- Joins a turning robot head to the acrylic deck of its base.
- Datum: pan axis, x right, y rear.
- On top lies a nylon cross-shaped servo horn, 1.5 mm thick, its arms reaching 10.5 mm, with 2.2 mm holes 7 mm from the axis on x and y. Its four M2 x 4 screws come from above.
- An M2.5 screw on the axis comes from below into the servo, through a 6 mm hole in the deck that also clears its head.
- The deck has M2.5 screws at (±11.4, ±12), with 6 mm washers, and 1.5 mm spacers under this part.
- Loads: 50 N down, 4.5 mm ahead of the axis; 0.19 N m peak about it.
- Quantity 1,500 a year; the part is in plain view.

The horn's screws have no room for nuts in the 1.5 mm gap over the deck, so the foot itself must hold their threads. That calls for metal: 2 mm aluminium gives five turns of M2, and the screw tips project only 0.5 mm. The peak torque puts 0.19 / (4 x 0.007) = 7 N on each screw.

The outline, 32 x 34 mm, is laser-cut, with shallow notches at front and rear and a waist at each side. The four threads are drilled in a jig and tapped.

The press puts 34 N on the front deck screws, 12 mm ahead of the axis. The nylon horn is too soft to spread the load out to its screws, so the sheet is checked across the axis, where the waist and three holes leave 19.3 mm: at most 34 x 12 / 12.9 = 32 MPa. Aluminium 5052-H32 yields at about 190 MPa, so the sheet has ample margin. The deck screws sit at the outer ends of 2.7 mm wide slots, which their washers span.

The part in build123d (millimetres):

```python
"""Foot."""

from build123d import *

M2 = 2
M25_CLEAR = 2.7
HORN_SCREW = 7
CROSS_SCREWS = [(HORN_SCREW, 0), (0, HORN_SCREW), (-HORN_SCREW, 0), (0, -HORN_SCREW)]
SHEET = 2
FOOT_W = 32
FOOT_D = 34
FOOT_R = 2
FOOT_NOTCH, FOOT_NOTCH_DEEP, FOOT_WAIST, FOOT_WAIST_DEEP = 15.6, 2, 6, 3
FOOT_X = 11.4
FOOT_Y = 12
FOOT_SLOT = 6

with BuildPart() as foot:
    with BuildSketch() as outline:
        RectangleRounded(FOOT_W, FOOT_D, FOOT_R)
        with PolarLocations(FOOT_D / 2, 2, start_angle=90):
            Polygon((0, -FOOT_NOTCH / 2), (0, FOOT_NOTCH / 2), (-FOOT_NOTCH_DEEP, FOOT_NOTCH / 2 - FOOT_NOTCH_DEEP),
                    (-FOOT_NOTCH_DEEP, FOOT_NOTCH_DEEP - FOOT_NOTCH / 2), align=None, mode=Mode.SUBTRACT)
        with PolarLocations(FOOT_W / 2, 2):
            RectangleRounded(2 * FOOT_WAIST_DEEP, FOOT_WAIST, FOOT_R, mode=Mode.SUBTRACT)
        fillet([v for v in outline.vertices() if abs(v.X) < FOOT_X or (abs(v.X) > FOOT_W / 2 - 0.1 and abs(v.Y) < FOOT_WAIST)], 0.9)
        with GridLocations(2 * FOOT_X, 2 * FOOT_Y - FOOT_SLOT, 2, 2):
            SlotCenterToCenter(FOOT_SLOT, M25_CLEAR, rotation=90, mode=Mode.SUBTRACT)
    extrude(amount=SHEET)
    Hole(M25_CLEAR / 2)  # for the centre screw
    with Locations(CROSS_SCREWS):
        Hole(M2 / 2)

result = foot.part
```
